Job: hold the rear end of a finger's air bellows on a rehabilitation glove, and take its thrust into an anchor plate on the cloth.

Interfaces, from the cloth surface (z = 0) and the part's middle (y = 0, y toward the fingertip):

- The air axis runs along y at z = 12 mm.
- The bellows' soft cuff enters from the front, where its folds start at y = 7 mm. The cuff is 12.6 mm in diameter, with a 13.6 mm bead from y = 5.2 to 3.7 mm, and ends at y = 1.1 mm. Its 10.7 mm bore is stretched over the inlet's spigot, which squeezes the cuff's wall in the front hole by about a fifth: that is the seal.
- An air inlet comes from behind: an 11.4 mm spigot that ends at y = 7 mm, with a 14 mm collar seated at y = -7 mm and bonded to the part's rear face.
- The anchor's flat top is at z = 1.2 mm, between side walls 15.2 mm apart.

Loads are 10.5 N rearward and 7 N forward on the air axis. The part must not creep away from the seal. Make 250,000 a year.

The two loads set the form: a rear wall for the inlet's collar, a front wall for the bead, and a sole to bond down. The rearward thrust pulls the collar off the rear wall, so its bond must hold the inlet: 10.5 N on a ring of 48 mm² is 0.22 MPa at most. ABS is stiff, bonds well and moulds cheaply at this volume.

The block is a rectangular frame 15 mm wide, 14 mm long and 19.3 mm high, with 1.7 mm front, rear and sole. The front hole is 12.8 mm, so the 13.6 mm bead catches behind it by 0.4 mm a side while the spigot backs it from inside. The rear hole is 11.6 mm and guides the spigot with 0.1 mm a side.

Both sides are open. One core makes the whole window, drawn sideways, and a pin makes each hole. The assembler can also see that the bead is home before the inlet goes in.

Tipping about the sole is 10.5 N x 10.8 mm = 113 N mm, under 0.3 MPa at the bond's edge.

The part in FreeCAD (millimetres):

```python
"""Root block. Open at the sides; its sole is bonded to the anchor plate."""

import math

import FreeCAD as App
import Part
from FreeCAD import Vector

AIR_Z = 12
ROOT_CUFF_D = 12.6
GLUE = 0.1  # play a side round the cuff and the spigot
STRIP_T = 1.2
ROOT_W, ROOT_L, ROOT_H, ROOT_WALL, ROOT_ROOF = 15, 14, 20.5, 1.7, 1.3
SPIGOT_D = 11.4
SEAT_DRAFT = 0.6


def outline(corners, x):
    """A wire across the X axis at x, through square corners (y, z, radius)."""
    points = [Vector(x, y, z) for y, z, radius in corners]
    arcs = []
    for i, point in enumerate(points):
        radius = corners[i][2]
        back = (points[i - 1] - point).normalize() * radius
        ahead = (points[(i + 1) % len(points)] - point).normalize() * radius
        middle = point + (back + ahead) * (1 - math.sqrt(0.5))
        arcs.append((point + back, middle, point + ahead))
    edges = []
    for i, arc in enumerate(arcs):
        edges.append(Part.Arc(*arc).toShape())
        edges.append(Part.LineSegment(arc[2], arcs[(i + 1) % len(arcs)][0]).toShape())
    return Part.Wire(edges)


def both_sides(half):
    return [*half, *[(-y, *rest) for y, *rest in reversed(half)]]


def drafted(bottom, top):
    """A solid over the width of the block, narrowing towards +X."""
    inset = ROOT_W * math.tan(math.radians(SEAT_DRAFT))
    far_bottom = (bottom[0] - inset, bottom[1] + inset, bottom[2] - inset)
    far_top = (top[0] - inset, top[1] - inset, top[2] - inset)
    near = outline(both_sides([bottom, top]), -ROOT_W / 2)
    far = outline(both_sides([far_bottom, far_top]), ROOT_W / 2)
    return Part.makeLoft([near, far], True, True)


def root_window():
    return drafted(
        (ROOT_L / 2 - ROOT_WALL, STRIP_T + ROOT_WALL, 0.8),
        (ROOT_L / 2 - ROOT_WALL, ROOT_H - ROOT_ROOF, 0.4),
    )


block = drafted((ROOT_L / 2, STRIP_T, 0.5), (ROOT_L / 2, ROOT_H, 0.8))
block = block.cut(root_window())
for side, d in ((1, ROOT_CUFF_D + 2 * GLUE), (-1, SPIGOT_D + 2 * GLUE)):
    block = block.cut(Part.makeCylinder(d / 2, ROOT_L, Vector(0, 0, AIR_Z), Vector(0, side, 0)))

result = block
Part.show(result)
```
